Two small actuators lie back to back in a prosthetic forearm. One M3 screw passes through the rear lugs of both and is their common pin. Something must keep the lugs apart.

- The facing sides of the lugs are 10 mm apart, square to the screw.
- Each lug is 7 mm across, with a 3.1 mm hole.
- The actuators' cases end 3.5 mm from the screw's axis, and must not be touched.
- The screw is tightened by hand, to 300 N at most, and must stay tight for the arm's life.
- Dry, at body temperature. 20 a year.

This is a plain sleeve, and the one real choice is its material. It stands under the screw's pull for years. A plastic sleeve would creep and add to what the plastic lugs give, so it is aluminium, turned from 8 mm bar.

The length is 10 mm, to fill the gap between the lugs. The outside is 6 mm, which leaves 0.5 mm to the cases and still bears all round each lug's hole. The bore is 3.2 mm, free on the M3 screw. At the chamfered ends the ring has 13.8 mm², so 300 N gives 22 MPa, far below what the alloy bears.

The outer edges are chamfered by 0.3 mm, so that no burr there digs into the lugs or holds the sleeve off square. The bore's edges bear on the lugs too, as the lugs' holes are 0.1 mm smaller, and a burr left there by the drill would do the same harm. So both are chamfered as well, by only 0.1 mm, to keep the ring wide.

The model, in FreeCAD:

```python
"""Pin spacer."""

import FreeCAD as App
import Part
from FreeCAD import Vector

TURNED_EDGE = 0.3
BORE_EDGE = 0.1  # it bears on the lugs too, as their holes are smaller
CASE_T = 15
LUG_T = 5
SPACER_D, SPACER_BORE, SPACER_L = 6, 3.2, CASE_T - LUG_T
d = SPACER_D
bore = SPACER_BORE
length = SPACER_L
edge = TURNED_EDGE

part = Part.makeCylinder(d / 2, length)
rims = [e for e in part.Edges if isinstance(e.Curve, Part.Circle)]
part = part.makeChamfer(edge, rims)

part = part.cut(Part.makeCylinder(bore / 2, length))
bore_rims = [
    e for e in part.Edges
    if isinstance(e.Curve, Part.Circle) and abs(e.Curve.Radius - bore / 2) < 1e-4
]
part = part.makeChamfer(BORE_EDGE, bore_rims)

result = part
Part.show(result)
```
